A gripper's two steel jaws slide along a pair of straight keys, one above and one below. We want these to be the part that a workshop renews: 1,000 a year. Heights are from the housing's joint, lengths from its middle.

The key lies in a groove 18.05 mm wide and 135 long, with its floor at 17.5 mm. Two crank sleeves at ±34 mm pass through it with 9.97 mm ends. Their hardened shoulders, 11.4 mm across at the contact, stop at 9.5 mm and clamp it with about 4 kN each. The jaws have 18.00 mm grooves, with floors at 9.3 mm and 0.5 mm radii in the corners, and ribs reaching up to 13.67 mm; whatever their position, they cover 23.2 to 67.5 mm on each side. A jammed finger loads the flanks with about 900 N at the worse end of a jaw. A rod clevis also slides on the inner face. Grease only, with some dust.

The clamping decides the alloy. Each shoulder bears on a ring of about 20 mm² around a 10.2 mm hole, so 4 kN makes some 200 MPa. That is too near the yield of 6061, so the key is 7075-T6. Hard anodising gives the flanks a surface for greased steel.

It is milled 8 mm thick to fill the space from groove floor to shoulder, and 135 mm long, the full groove, so an open jaw keeps all the guidance there is. The width is 17.94 mm: 0.06 mm of play in the jaws before coating, of which the coat takes up 0.025.

Each flank has four grease pockets, arcs 0.3 mm deep, at ±38 and ±52 mm. These places are under a jaw at every position, so the grease stays covered. Chamfers of 0.5 mm keep the edges out of the jaw's groove corners.

The part in CadQuery (millimetres):

```python
"""Guide key. Its inner face, 9.5 mm from the housing's joint, lies on z = 0; y runs along it from the middle."""

import cadquery as cq

HOUSING_L = 135
KEY_W = 18
KEY_T = 8
KEY_CHAMFER = 0.5
KEY_R = 0.8
GUIDE_PLAY = 0.06  # the key's hard coat takes up 0.025 of it
GREASE_Y, GREASE_R, GREASE_DEPTH = (-52, -38, 38, 52), 6, 0.3  # pockets in the keys' flanks, always under a jaw
PIVOT_Y = 34
KEY_HOLE = 10.2


def grease_pockets():
    """Centres of the shallow arcs in a key's flanks."""
    return [(s * ((KEY_W - GUIDE_PLAY) / 2 + GREASE_R - GREASE_DEPTH), y) for s in (-1, 1) for y in GREASE_Y]


key = (
    cq.Workplane("XY")
    .box(KEY_W - GUIDE_PLAY, HOUSING_L, KEY_T, centered=(True, True, False))
    .edges("|Z")
    .fillet(KEY_R)
    .faces("<Z or >Z")
    .edges()
    .chamfer(KEY_CHAMFER)
)
key = key.cut(cq.Workplane("XY").pushPoints([(0, -PIVOT_Y), (0, PIVOT_Y)]).circle(KEY_HOLE / 2).extrude(KEY_T))
key = key.cut(cq.Workplane("XY").pushPoints(grease_pockets()).circle(GREASE_R).extrude(KEY_T))

result = key
```
